This is the right side wall of a drone's avionics bay. It keeps hands and spray off the electronics and carries one radio antenna.

Take the middle of the wall as datum. It stands between two 8 mm round posts, 86 mm ahead of and behind the datum, and between two decks whose inner faces are 56 mm apart. Each deck is 2.5 mm thick and has two slots, 12.4 x 2.4 mm, centred 40.8 mm either side of the datum. The wall is held by these alone and must drop in from above before the upper deck closes.

The antenna, 34 g, has a 6.35 mm threaded neck 7 mm long with a 2 mm nut. Its centre is 61 mm behind the datum and 3 mm above. The wall carries no load from the frame. 120 a year.

With no frame load to carry, the wall can be light sheet. I use 2 mm phenolic laminate, laser cut in one outline. It enters the 2.4 mm slots with 0.4 mm of play and leaves 3 mm of the antenna's neck free beyond its nut.

The body is 163.2 x 55.7 mm. That leaves 0.4 mm at each post and 0.3 mm in height, so the decks close on their posts and not on the wall. Four tabs, 12 mm wide, enter the slots. Over the tabs the panel is 60.6 mm high, against 61 mm over the decks, so nothing stands proud outside.

The tabs replace screws and brackets: once the upper deck is on, the panel cannot leave. The only hole is 6.5 mm, for the antenna's neck.

The part in build123d (millimetres):

```python
"""Right waist panel. The origin is the middle of the wall; x points ahead, y up and z outward."""

import math
from build123d import *

ARM_Z = 302
DECK_T = 2.5
DECK_GAP = 56
POST_D = 8
TAIL_POST, BAY_POST, WAIST_POST, WING_POST, NECK_POST, NOSE_POST = (80, -321), (80, -126), (80, -6), (80, 166), (55, 288), (55, 430)
ROOT_PANEL_END = (122, 223.5)
PANEL_T, PANEL_PLAY, TAB_L = 2, 0.4, 12
GRILLE = (5, 9, 4)  # slots, pitch, width
WHIP_Y = 19
WHIP_Z = 305
SMA_HOLE = 6.5


def both(*points):
    """Each point and its twin on the left side."""
    return [(side * x, y) for x, y in points for side in (1, -1)]


PANELS = {"Tail panel": [both(TAIL_POST)], "Nose panel": [both(NOSE_POST)[::-1]],
          **{name: list(zip(both(a), both(b))) for name, a, b in (("Root panel", WING_POST, ROOT_PANEL_END), ("Cheek panel", NECK_POST, NOSE_POST))},
          "Bay panel": [(TAIL_POST, BAY_POST)], "Left bay panel": [(both(TAIL_POST)[1], both(BAY_POST)[1])],
          "Right waist panel": [(WAIST_POST, WING_POST)], "Left waist panel": [(both(WAIST_POST)[1], both(WING_POST)[1])]}


def panel_length(name):
    return math.dist(*PANELS[name][0]) - POST_D - 2 * PANEL_PLAY


def holes(points, d):
    with Locations(*points):
        Circle(d / 2, mode=Mode.SUBTRACT)


def waist_hole(y, z, d):
    return y - (WAIST_POST[1] + WING_POST[1]) / 2, z - ARM_Z, d


name = "Right waist panel"
round_holes = [waist_hole(WHIP_Y, WHIP_Z, SMA_HOLE)]
window = None
vents = False

length = panel_length(name)
with BuildPart() as piece:
    with BuildSketch():
        Rectangle(length, DECK_GAP - 0.3)
        with GridLocations(length / 2, 0, 2, 1):
            Rectangle(TAB_L, DECK_GAP + 2 * DECK_T - PANEL_PLAY)
        for x, y, d in round_holes:
            holes([(x, y)], d)
        if window:
            Rectangle(*window, mode=Mode.SUBTRACT)
        if vents:
            with GridLocations(GRILLE[1], 0, GRILLE[0], 1):
                SlotOverall(DECK_GAP / 2, GRILLE[2], rotation=90, mode=Mode.SUBTRACT)
    extrude(amount=PANEL_T / 2, both=True)

result = piece.part
```
